A truck's hydraulic tank needs a firm, flat top edge that its lid can be screwed to. The tank is a welded steel box, 290 × 170 mm outside, with 3 mm walls and an open top. It is vented, so it holds no pressure, and the oil stands 50 mm below the edge when full.

Datum: centre of the tank. The lid is 300 × 180 mm and lies on a 2 mm rubber gasket. Eight M6 screws hold it at (±44, ±71) and (±131, ±71), and they reach 8 mm below the gasket. A filter 70 mm in diameter hangs through at (−60, 0), and a dipstick at (70, 0). The inside must be open enough to wipe out by hand. We need 60 a year.

A bare 3 mm wall can take neither a thread nor a gasket, so I weld a flat frame onto it. It is laser-cut in one piece from 8 mm S235, which gives M6 eight turns of thread.

The outline is 300 × 180 mm, like the lid. That leaves a 5 mm ledge outside the walls for the weld. The opening is 242 × 122 mm with 10 mm corners, enough for a hand and well clear of the filter. Between the two, the frame is 29 mm wide all round. Each screw centre lies at least 10 mm from the opening and 19 mm from the outer edge, so the gasket has rubber on both sides of every hole.

The tapped holes open into the air space above the oil, so the screws go in with thread locker to keep oil mist from creeping up the threads.

The part in CadQuery (millimetres):

```python
"""Tank rim."""

import cadquery as cq

SIDES = (-1, 1)
TANK_L = 290
TANK_W = 170
RIM_T = 8
RIM_W = 24
LID_SCREWS = [(a * x, b * (TANK_W / 2 - 14)) for x in (44, TANK_L / 2 - 14) for a in SIDES for b in SIDES]

t = RIM_T
screw_hole = 6

opening = (
    cq.Workplane("XY")
    .rect(TANK_L - 2 * RIM_W, TANK_W - 2 * RIM_W)
    .extrude(t)
    .edges("|Z")
    .fillet(10)
)

frame = (
    cq.Workplane("XY")
    .rect(TANK_L + 10, TANK_W + 10)
    .extrude(t)
    .edges("|Z")
    .fillet(8)
    .cut(opening)
    .faces(">Z")
    .workplane(origin=(0, 0, t))
    .pushPoints(LID_SCREWS)
    .hole(screw_hole)
)

result = frame
```
